In a small suction head, one gasket lies on each side of a thin sheet of valve seats. The lower one keeps 54 air passages apart, since one may be at -70 kPa while the next is open to the air.

- Gap when clamped: 0.55, set by metal stops.
- Clamping: four M2 screws, about 2,000 N in all, at (±15.5, ±11.5) from the centre.
- Room: a pocket of 39.6 x 27.6, corners R2.
- Passages: nine by six at 4.4 x 3.7 pitch. In the lower gasket a 1.5 ball moves through each, above a 2 mm pocket, and must not rub.
- Two 2 mm dowels at (6.6, 11.5) and (-6.6, -11.5).
- 10 to 40 °C.
- 3,000 a year.

About 820 mm² of gasket shares 2,000 N, so only 2.4 MPa is on hand to close it. A wide, thin sheet of solid rubber has nowhere to bulge and would hold the stops apart. Fine closed-cell silicone foam gives way within itself and still seals between passages. At 0.8 free thickness the 0.55 gap squeezes it by 31%.

The holes are 2.2, a little wider than the ball pockets, so the foam stays clear of the balls. That leaves webs of 1.5 between rows and 2.2 between columns. Near the corner screws the narrowest web is 0.9.

The outline is 39 x 27, with 0.3 of play a side in the pocket. The 2.0 dowel holes hug their pins and place the soft sheet.

It is laser cut. The holes and webs are too fine for a steel-rule die, and the laser does not drag the foam.

The model, in CadQuery:

```python
"""Gasket. The foam hugs the dowels, which place it."""

import cadquery as cq

CUT_PLAY = 0.3  # a side, round seat sheet and gaskets
CUP_COLUMNS = 9
CUP_ROWS = 6  # rows in all
LAND_L = 39.4
LAND_W = 27.4
LAND_R = 2
LAND_PLAY = 0.1  # a side
VALVE_PITCH_X, VALVE_PITCH_Y = 4.4, 3.7  # of the air passages, close enough to clear the screws
GASKET_T = 0.8
GASKET_HOLE = 2.2  # over each pocket
DOWEL_D = 2
SCREW_X, SCREW_Y = 15.5, 11.5
SCREW_CLEAR = 2.2

SCREWS = [(i * SCREW_X, j * SCREW_Y) for i, j in ((-1, -1), (1, -1), (1, 1), (-1, 1))]
DOWELS = [(i * 1.5 * VALVE_PITCH_X, i * SCREW_Y) for i in (-1, 1)]
STACK_L, STACK_W = (size + 2 * (LAND_PLAY - CUT_PLAY) for size in (LAND_L, LAND_W))


def stack_outline(screw_hole, dowel_hole):
    """What seat sheet and gaskets share."""
    return (
        cq.Sketch()
        .rect(STACK_L, STACK_W)
        .vertices()
        .fillet(LAND_R)
        .reset()
        .push(SCREWS)
        .circle(screw_hole / 2, mode="s")
        .reset()
        .push(DOWELS)
        .circle(dowel_hole / 2, mode="s")
        .reset()
    )


outline = stack_outline(SCREW_CLEAR, DOWEL_D)
gasket = (
    cq.Workplane("XY")
    .placeSketch(outline)
    .extrude(GASKET_T)
    .faces(">Z")
    .workplane(origin=(0, 0, 0))
    .rarray(VALVE_PITCH_X, VALVE_PITCH_Y, CUP_COLUMNS, CUP_ROWS)
    .hole(GASKET_HOLE)
)

result = gasket
```
